A spraying drone's arms are clamped between two frame plates. The plates' inner faces are 50 mm apart and an arm's root is 40 mm square, so a packing piece is needed above and below each arm.

Measured along the arm from the aircraft's centre:
- The root starts at 110 mm.
- Four M4 screws pass at 117 and 175 mm, 11.5 mm to each side.
- Two 4 mm spring pins pass from arm to plate at 124.5 mm (11.5 mm to one side) and 167.5 mm (11.5 mm to the other). The piece must stay on them while the frame is closed.
- Full rotor thrust drives 3.1 kN lengthwise from arm to plate through this joint.
- Pesticide and wash water can reach it.
- 6,000 a year.

The gap fixes the thickness: (50 - 40) / 2 = 5 mm. A flat piece at 6,000 a year suits laser cutting, and 6061-T6 plate doesn't creep under the screws. The holes are then drilled in a jig, because the two pins have to line up through arm, pad and plate. Anodising protects it from the wash.

The screw holes are 4.5 mm for clearance. The pin holes are 4 mm, so the pins grip the pad. It holds them straight between arm and plate while they carry their share of the 3.1 kN.

The pad is 33 mm wide round each row of screws, where the clamping force passes. Between the rows only a 6 mm strip remains. It saves metal where nothing is clamped and keeps both ends in one piece, so one pair of pins places them. Turned over, the same pad fits the other face.

The part in CadQuery (millimetres):

```python
"""Root pad."""

import cadquery as cq

CLEAR = {3: 3.4, 4: 4.5, 5: 5.5, 6: 6.6}  # clearance holes
ROOT_SQUARE = 40
ROOT_ROWS, ROOT_BOLT, ROOT_PIN = (117, 175), 11.5, (4, 12, 7.5)  # rows of screws into an arm, their half spacing; spring pins: diameter, length, beside a row
ROOT_PAD = (7, 11.5, 16.5, 3)  # between an arm and each plate: before and behind a row, half width at the rows and between them
DECK_Z = 25

ROOT_SCREWS = [(r, y) for r in ROOT_ROWS for y in (-ROOT_BOLT, ROOT_BOLT)]
ROOT_PINS = [(ROOT_ROWS[0] + ROOT_PIN[2], ROOT_BOLT), (ROOT_ROWS[1] - ROOT_PIN[2], -ROOT_BOLT)]  # they key the arm's moment into the plates
ROOT_PAD_T = DECK_Z - ROOT_SQUARE / 2

(near, far), (before, behind, wide, waist) = ROOT_ROWS, ROOT_PAD
half = [(near - before, wide), (near + behind, wide), (near + behind, waist), (far - behind, waist), (far - behind, wide), (far + before, wide)]

pad = (
    cq.Workplane("XY")
    .polyline([*half, *((x, -y) for x, y in reversed(half))])
    .close()
    .extrude(ROOT_PAD_T)
    .edges("|Z")
    .fillet(2)
    .faces(">Z")
    .workplane(origin=(0, 0, 0))
    .pushPoints(ROOT_SCREWS)
    .hole(CLEAR[4])
    .faces(">Z")
    .workplane(origin=(0, 0, 0))
    .pushPoints(ROOT_PINS)
    .hole(ROOT_PIN[0])
)

result = pad
```
